Toothed belts draw the sliding trays of a brick carrier. Each of the six belt wheels has a flange below its teeth but none above, and the belt could climb off. Please design what keeps it on; one part should serve both kinds of wheel. Six a year.

From the wheel's axis: the teeth reach a radius of 21.7 mm, and the back of the belt 23.4 mm. Four M3 screws on a 22 mm circle go through your part into the wheel. One kind of wheel has a 13 mm hole in its middle, through which a screw with an 8.5 mm head is put in after your part is on.

The belt pulls with 100 N at most and pushes only lightly sideways. A tray passes above: stay within 31 mm of the axis and 9 mm above the wheel's top, screw heads included.

A plain disc screwed on top is enough, since the belt only brushes against it. I make it 49 mm across. That stands 1.1 mm beyond the back of the belt, so the belt cannot ride over the edge, and it stays well inside the 31 mm.

The middle hole is 13 mm, like the wheel's own, and lets the 8.5 mm screw head through. Between it and the four 3.4 mm screw holes 2.8 mm of metal remain.

At 1.5 mm thick, with M3 cap heads of 3 mm on top, it takes 4.5 of the 9 mm of height. I cut it by laser from 6061 sheet and tumble it, because a sharp edge would fray the belt. It is the same from both sides and fits either wheel.

The part in FreeCAD (millimetres):

```python
"""Top flange."""

import math

import FreeCAD as App
import Part
from FreeCAD import Vector

CLEARANCE = {2.5: 2.9, 3: 3.4, 4: 4.5, 5: 5.5, 6: 6.6, 8: 9.0}
PULLEY_BOLT_R = 11
PULLEY_FLANGE = (24.5, 3)
TOP_FLANGE_T = 1.5
PULLEY_LIP = 13


def unit(turn):
    return Vector(math.cos(math.radians(turn)), math.sin(math.radians(turn)), 0)


def around(count, radius, first=0.0):
    """Points on a bolt circle."""
    return [unit(first + 360 * k / count) * radius for k in range(count)]


PULLEY_BOLTS = around(4, PULLEY_BOLT_R)


def make_top_flange():
    """On pulley and idler alike, so that the belt runs between two flanges."""
    flange = Part.makeCylinder(PULLEY_FLANGE[0], TOP_FLANGE_T)
    holes = [Part.makeCylinder(PULLEY_LIP / 2, TOP_FLANGE_T + 2, Vector(0, 0, -1))]
    for p in PULLEY_BOLTS:
        holes.append(Part.makeCylinder(CLEARANCE[3] / 2, TOP_FLANGE_T + 2, p + Vector(0, 0, -1)))
    return flange.cut(holes)


result = make_top_flange()
Part.show(result)
```
